The cord of a hair curler turns endlessly, and two brass washers pass mains current from its terminal to fixed leads. This part holds the washers still and apart. Datum: its underside, on the cord's axis; mm.

- Cord pin (live): Ø2.4, through the middle. A push-on fastener on it, Ø5.2 to 9.4 with its underside at 9.4, bears on the upper washer. Cord ring (neutral): Ø6.8 to 9.2, top at −0.4, with a recess 2 deep inside it.
- Washers: bore 5.6, outside 10, 0.4 thick, each with a tag 3 wide at radius 8. The lower lies at −0.4 to 0, tag upward at −135°. The upper lies at 9.0 to 9.4, tag hanging to 2.4 at −45°.
- Spring between plate and upper washer: from 2 to 9, inside Ø6.5, about 3 N.
- Housing: wall radius 11.6, stops at −0.6 and 2.6, keys 1.6 wide from y=±10 outward.
- Terminal: a groove round it passes the cord's pull to the housing, with 0.22 of play downward and 0.2 upward.
- A cord pull must not open the contacts.
- 200,000 a year.

Both contacts share one spring, so the plate is left free to move 0.6 mm up or down between the housing's stops. When the cord is pulled it follows the terminal, and the contacts stay shut.

PBT-GF30 V0 insulates, takes up little water and resists flame beside live brass. The plate is moulded flat, 2 mm thick and 22.4 mm across. Two notches 2.4 mm wide fit loosely over the housing's keys, so it can float but not turn with the cord.

A hollow boss 5.4 mm across centres both washers and the spring. Its wall stands between the live pin and the neutral washer, and its lower end reaches 1.8 mm below the plate into the ring's recess, which lengthens the path between the poles.

The lower washer's tag comes up through a slot. Two cheeks, 3.3 mm apart, hold the upper washer's tag.

The model, in CadQuery:

```python
"""Swivel plate."""

import cadquery as cq

WALL = 2.2
PLAY = 0.1
RING_TOP = 21.5
RIB = 1.4
LEDGE_Z, FLOAT = RING_TOP + WALL, 0.6  # the plate floats with the cord, so a pull goes into the groove and leaves the contacts shut
PLATE_Z, PLATE_T, PLATE_R = LEDGE_Z + FLOAT, 2, 11.2
TAG_ANGLE = {"live": -45, "neutral": -135}  # well off the x axis, where the housing's seam lies, for the creepage to a metallised ring outside it
WASHER_T = 0.4
WASHER_HOLE = 5.6
TAG_X = 8
TAG_W = 3
CORD_PIN_D = 2.4
SPRING_L = 7
SPRING_Z = PLATE_Z + PLATE_T
FASTENER_Z = SPRING_Z + SPRING_L + WASHER_T


def turned(*corners):
    """A solid of revolution about z through corners (radius, height)."""
    return cq.Workplane("XZ").polyline(corners).close().revolve(360, (0, 0, 0), (0, 1, 0))


boss, bore, low, top = WASHER_HOLE / 2 - PLAY, CORD_PIN_D / 2 + 0.15, -WASHER_T - 1.4, FASTENER_Z - PLATE_Z - PLAY / 2

# key notches
notches = cq.Workplane("XY").pushPoints([(0, PLATE_R), (0, -PLATE_R)]).rect(2.4, 3.2).extrude(PLATE_T)

# the lower washer's tag comes up here
tag_slot = (
    cq.Workplane("XY")
    .transformed(rotate=(0, 0, TAG_ANGLE["neutral"]))
    .center(TAG_X, 0)
    .rect(1.4, TAG_W + 0.3)
    .extrude(PLATE_T)
)

# cheeks for the upper washer's tag
cheeks = (
    cq.Workplane("XY", origin=(0, 0, PLATE_T))
    .transformed(rotate=(0, 0, TAG_ANGLE["live"]))
    .center(TAG_X, 0)
    .rarray(1, TAG_W + RIB + 3 * PLAY, 1, 2)
    .rect(2.4, RIB)
    .extrude(2)
)

plate = (
    cq.Workplane("XY")
    .circle(PLATE_R)
    .extrude(PLATE_T)
    .cut(notches)
    .cut(tag_slot)
    .union(turned((0, low), (boss, low), (boss, 0), (boss + 0.2, PLATE_T), (boss, top), (0, top)))  # centres washers and spring, and parts live from neutral
    .cut(turned((0, low), (bore, low), (bore + 0.1, top), (0, top)))
    .union(cheeks)
)

result = plate
```
